- Holds a 15 kg battery down in a robot that drives over bumps. The battery is later lowered out from underneath, and this part stays behind.
- Datum: the middle of the battery's top face. The battery is 138 long and 306 wide.
- Two frame tubes run crosswise, with their tops 93 below the datum. Each has one M6 thread on the centre line, 89 ahead and 91 behind.
- On the battery's top, the power socket begins 79 to the right of the centre line and a signal socket 48 to the left. Both must stay free.
- A foam pad of 120 x 80 x 12 lies between, and should be squeezed by a third.
- Upward load: 300 N.
- 150 needed a year.

The battery leaves downward, so the hold-down can be a fixed arch over it, with no buckle to undo. It is one strip of S235, 2 mm thick, laser-cut and bent four times.

The pad sets the height: 12 mm squeezed by a third is 8, so the underside of the arch lies 8 above the battery. The legs stand 1 mm off the battery's ends, which lets it slide down past them. The feet turn outward onto the tubes, each with a 7 mm hole for its M6 screw.

The sockets limit the width. At 80 the strip matches the pad and stays 8 mm from the signal socket. With 300 N spread over the pad's 120 mm, the top bends with about 6,150 N mm. The strip's section modulus is 80 x 2² / 6 = 53 mm³, so the stress is about 115 MPa, half of what S235 yields at.

The part in CadQuery (millimetres):

```python
"""Battery strap.

x is forward, y to the left, z up. The origin lies on the ground under the robot's drive axle; the middle of the battery's top face is at (-124, 0, 293).
"""

import cadquery as cq

RAIL_TOP = 200
CROSS_X = (-505, -215, -35)
FLOOR_Z = 60
FLOOR_T = 3
BATTERY, BATTERY_X, STRAP_W, STRAP_T, PAD_T = (138, 306, 230), -124, 80, 2, 12
BATTERY_TOP = FLOOR_Z + FLOOR_T + BATTERY[2]
STRAP_TOP = BATTERY_TOP + PAD_T * 2 / 3 + STRAP_T  # the battery squeezes the strap's foam pad by a third

x0, x1, z = BATTERY_X - BATTERY[0] / 2 - STRAP_T - 1, BATTERY_X + BATTERY[0] / 2 + STRAP_T + 1, STRAP_TOP
path = [(CROSS_X[2] + 12, RAIL_TOP + STRAP_T), (x1, RAIL_TOP + STRAP_T), (x1, z), (x0, z), (x0, RAIL_TOP + STRAP_T), (CROSS_X[1] - 12, RAIL_TOP + STRAP_T)]
underside = [
    (CROSS_X[1] - 12, RAIL_TOP),
    (x0 + STRAP_T, RAIL_TOP),
    (x0 + STRAP_T, z - STRAP_T),
    (x1 - STRAP_T, z - STRAP_T),
    (x1 - STRAP_T, RAIL_TOP),
    (CROSS_X[2] + 12, RAIL_TOP),
]

# every corner is a bend with an inner radius of STRAP_T
inner_bends = cq.selectors.BoxSelector(
    (x0 - 1, -STRAP_W, RAIL_TOP + STRAP_T / 2), (x1 + 1, STRAP_W, z - STRAP_T / 2)
)
outer_bends = cq.selectors.BoxSelector((x0 - 1, -STRAP_W, RAIL_TOP - 1), (x1 + 1, STRAP_W, z + 1))

strap = (
    cq.Workplane("XZ")
    .polyline(path + underside)
    .close()
    .extrude(STRAP_W / 2, both=True)
    .edges("|Y")
    .edges(inner_bends)
    .fillet(STRAP_T)
    .edges("|Y")
    .edges(">Z or <Z")
    .edges(outer_bends)
    .fillet(2 * STRAP_T)
)

holes = (
    cq.Workplane("XY", origin=(0, 0, RAIL_TOP - 0.5))
    .pushPoints([(x, 0) for x in CROSS_X[1:]])
    .circle(7 / 2)
    .extrude(STRAP_T + 1.5)
)

result = strap.cut(holes)
```
